A robot's forearm has three drive shafts, one inside the other, and this is the outermost. It links a belt pulley near the elbow to the hollow input of a reducer near the wrist. The hubs' facing ends are 912 mm apart, and each hub has a 50 mm involute spline (module 1, 48 teeth, 20° pressure angle) at least 40 mm deep. Inside runs a 35 mm tube at its own speed, and that tube's 39.2 mm hub reaches 85 mm into this shaft from the reducer's end. Outside, the casing narrows to 78 mm beside the pulley, and near the elbow another drive's sleeve crosses 35 mm from the shaft's axis. The shaft turns at up to 3,000 rpm with 22 N m at peak, both ways, and has no bearing along its length. It needs about 1 mm of end float. 800 a year.

With so little torque over such a length, whirling is the thing to check. A tube of 50 mm outside and 42 mm inside, 991 mm long, has its first critical speed at (π/L)²√(EI/ρA) = 848 rad/s, or about 8,100 rpm. That is well clear of 3,000, so it needs no bearing in the middle. The bore leaves 3.5 mm all round the inner tube, but only 1.4 mm round its hub. The sleeve that crosses outside clears the shaft by 10 mm.

Each end has 26 mm of spline and a 14 mm neck where the hob runs out. The body between them keeps the full 50 mm and cannot enter the splined hubs. It is 911 mm long, so the hubs' faces hold it with 1 mm of float and no rings.

The necks are thin, 1.6 mm of wall, but 22 N m makes only about 5 MPa there. I turn it in 42CrMo4, for the wear of the splines.

The part in CadQuery (millimetres):

```python
"""A4 tube."""

import math
import cadquery as cq

EDGE = 0.5
A4_SPLINE = 50
SPLINE_LENGTH, RUN_OUT = 26, 14
TUBE_WALL = 4
END_FLOAT = 1  # the body between the necks is so much shorter than the gap between the hubs' faces
A4_TUBE_LENGTH = 992


def tooth_gap(module, teeth, backlash):
    """One flank of an involute tooth gap that lies on +x, as (radius, angle): its foot, its pitch point and its tip."""
    pitch, pressure = module * teeth / 2, math.radians(20)
    flank = []
    for r in (pitch - 1.05 * module, pitch, pitch + module):
        roll = math.acos(min(pitch * math.cos(pressure) / r, 1))
        half = (math.pi * module / 2 + backlash) / (2 * pitch) + math.tan(roll) - roll - math.tan(pressure) + pressure
        flank.append((r, half))
    return flank


def hob(module, teeth, start, end):
    """The cutter for involute teeth, with a gap on +x."""
    flank = tooth_gap(module, teeth, 0.04 * module)
    other, root = [(r, -angle) for r, angle in flank[::-1]], (module * (teeth / 2 - 1.25), 0)
    gap = other + [root] + flank
    scale = 1 - 0.02 / (module * teeth)
    cutter = cq.Workplane("XY", origin=(0, 0, start)).circle(module * (teeth / 2 + 2))
    for k in range(teeth):
        turn = 2 * math.pi * k / teeth
        p = [(scale * r * math.cos(angle + turn), scale * r * math.sin(angle + turn)) for r, angle in gap]
        cutter = cutter.lineTo(*p[0]) if k else cutter.moveTo(*p[0])
        cutter = cutter.threePointArc(p[1], p[2]).threePointArc(p[3], p[4]).threePointArc(p[5], p[6])
    return cutter.close().extrude(end - start)


SPLINE_END = SPLINE_LENGTH + RUN_OUT

spline = A4_SPLINE
bore = A4_SPLINE - 2 * TUBE_WALL
neck, length = spline - 4.8, A4_TUBE_LENGTH - END_FLOAT

# a tube with a neck for the hob to run out at each end
shaft = cq.Workplane("XY").circle(spline / 2).circle(bore / 2).extrude(length)
for start in (SPLINE_LENGTH, length - SPLINE_END):
    shaft = shaft.cut(
        cq.Workplane("XY", origin=(0, 0, start)).circle(spline / 2 + 1).circle(neck / 2).extrude(RUN_OUT)
    )

# the square outer corners broken
shaft = (
    shaft.edges("%CIRCLE")
    .filter(lambda e: abs(e.radius() - neck / 2) > 0.01)
    .chamfer(EDGE)
)

# a spline at each end
shaft = shaft.cut(hob(1, spline - 2, 0, SPLINE_LENGTH))
shaft = shaft.cut(hob(1, spline - 2, length - SPLINE_LENGTH, length))

result = shaft
```
